To keep dirt off the wheel screw of a robotic mower and finish the wheel's face, 40,000 caps are needed a year. With z outward along the axle from the tyre's inner edge, the wheel offers a ring with a 40 mm bore from z 24 to its face at z 30.5, and a web from z 20 to 24 with two opposite windows, 7 × 3 mm, centred 17.2 mm from the axis. The screw's head is 10.5 mm across and reaches z 31.8; the tyre's side lies near z 33.5, and the cap should stay below z 36 so that it doesn't catch on edges. It sees sun, mud and knocks from twigs, and a dealer must be able to take it off to reach the screw.

It carries almost no load but is always in view and in the sun, so it is an ASA injection moulding. The domed face is 48 mm across and 2 mm thick. Its top is at z 34.5 and its inside at z 32.5, 0.7 mm over the screw's head.

A short skirt, 39.7 mm across, centres it in the ring. Two hooks, 6 mm wide, pass through the windows and catch behind the web by about 0.6 mm. They are free for about 11.7 mm, so the strain when they snap in is 1.5 × 1.9 × 0.6 / 11.7² = 1.2 %, which ASA bears. The skirt is cut away beside them so that they can bend.

The holding faces slope at 45°, so the cap can be prised off without breaking a hook. A slide on each side of the mould frees the barbs.

The model, in FreeCAD:

```python
"""Hub cap. A short skirt centres it in the wheel's ring, and two hooks snap behind the web."""

import math
import FreeCAD as App
import Part
from FreeCAD import Vector

WHEEL_W = 35
PIN_DRAFT = 0.6
WEB_Z = 20
FACE_Z = 30.5
CAP_R = 20
HOOK_Y, HOOK_W, HOOK_T, BARB = 18.6, 6, 1.6, 0.7  # the hub cap's two snap hooks


def tan(degrees):
    return math.tan(math.radians(degrees))


def oblong(w, l, z, at=(0, 0)):
    points = [Vector(at[0] + i * w / 2, at[1] + j * l / 2, z) for i, j in ((1, 1), (-1, 1), (-1, -1), (1, -1))]
    return Part.makePolygon(points + points[:1])


def section(*corners):
    """Half the section of a round piece: corners (r, z) or (r, z, radius)."""
    points = [Vector(0, c[0], c[1]) for c in corners]
    runs = []
    for k, p in enumerate(points):
        if len(corners[k]) > 2:
            r = corners[k][2]
            u = (p - points[k - 1]).normalize()
            v = (points[(k + 1) % len(points)] - p).normalize()
            half = u.getAngle(v) / 2
            middle = p + (v - u).normalize() * (r * (1 / math.cos(half) - 1))
            runs.append([p - u * (r * math.tan(half)), middle, p + v * (r * math.tan(half))])
        else:
            runs.append([p])
    edges = []
    for run, following in zip(runs, runs[1:] + runs[:1]):
        if len(run) > 1:
            edges.append(Part.Arc(*run).toShape())
        edges.append(Part.LineSegment(run[-1], following[0]).toShape())
    return Part.Face(Part.Wire(edges))


def prism(w, l, z0, z1, draft, at=(0, 0)):
    """A drafted block: the outline holds at z0 and draws in toward z1."""
    inset = abs(z1 - z0) * tan(draft)
    return Part.makeLoft([oblong(w, l, z0, at), oblong(w - 2 * inset, l - 2 * inset, z1, at)], True, True)


def slab(t, *corners):
    """A radial fin with the outline of section(); t holds at the height of its first corner and is drafted from there."""
    z0, z1 = corners[0][1], max((c[1] for c in corners), key=lambda z: abs(z - corners[0][1]))
    way = math.copysign(1, z1 - z0)
    fin = section(*corners).translated(Vector(-t, 0, 0)).extrude(Vector(2 * t, 0, 0))
    return fin.common(prism(t, 200, z0 - way, z1 + way, PIN_DRAFT, at=(0, 100)))


r, z, y = CAP_R - 0.15, FACE_Z, HOOK_Y
hook = slab(
    HOOK_W,
    (y, z + 2.2),
    (y, WEB_Z + 0.1),
    (y + BARB, WEB_Z + 0.1 - BARB),
    (y + BARB, WEB_Z - 1.2),
    (y - 0.6, WEB_Z - 3.5),
    (y - HOOK_T + 0.1, WEB_Z - 3.5),
    (y - HOOK_T - 0.3, z + 2.2),
)
cap = section(
    (0, WHEEL_W - 0.5),
    (14, WHEEL_W - 0.5, 40),
    (CAP_R + 3.8, z + 2.2, 1.2),
    (CAP_R + 4, z),
    (r, z),
    (r - 0.05, z - 2.4),
    (r - 0.6, z - 3),
    (r - 1.7, z - 3),
    (r - 2, z + 1.2),
    (13.8, WHEEL_W - 2.5, 30),
    (0, WHEEL_W - 2.5),
).revolve(Vector(0, 0, 0), Vector(0, 0, 1), 360)
cap = cap.cut(prism(HOOK_W + 4, 3 * CAP_R, z, z - 4, -3))
cap = cap.fuse([hook, hook.rotated(Vector(0, 0, 0), Vector(0, 0, 1), 180)]).removeSplitter()

result = cap
Part.show(result)
```
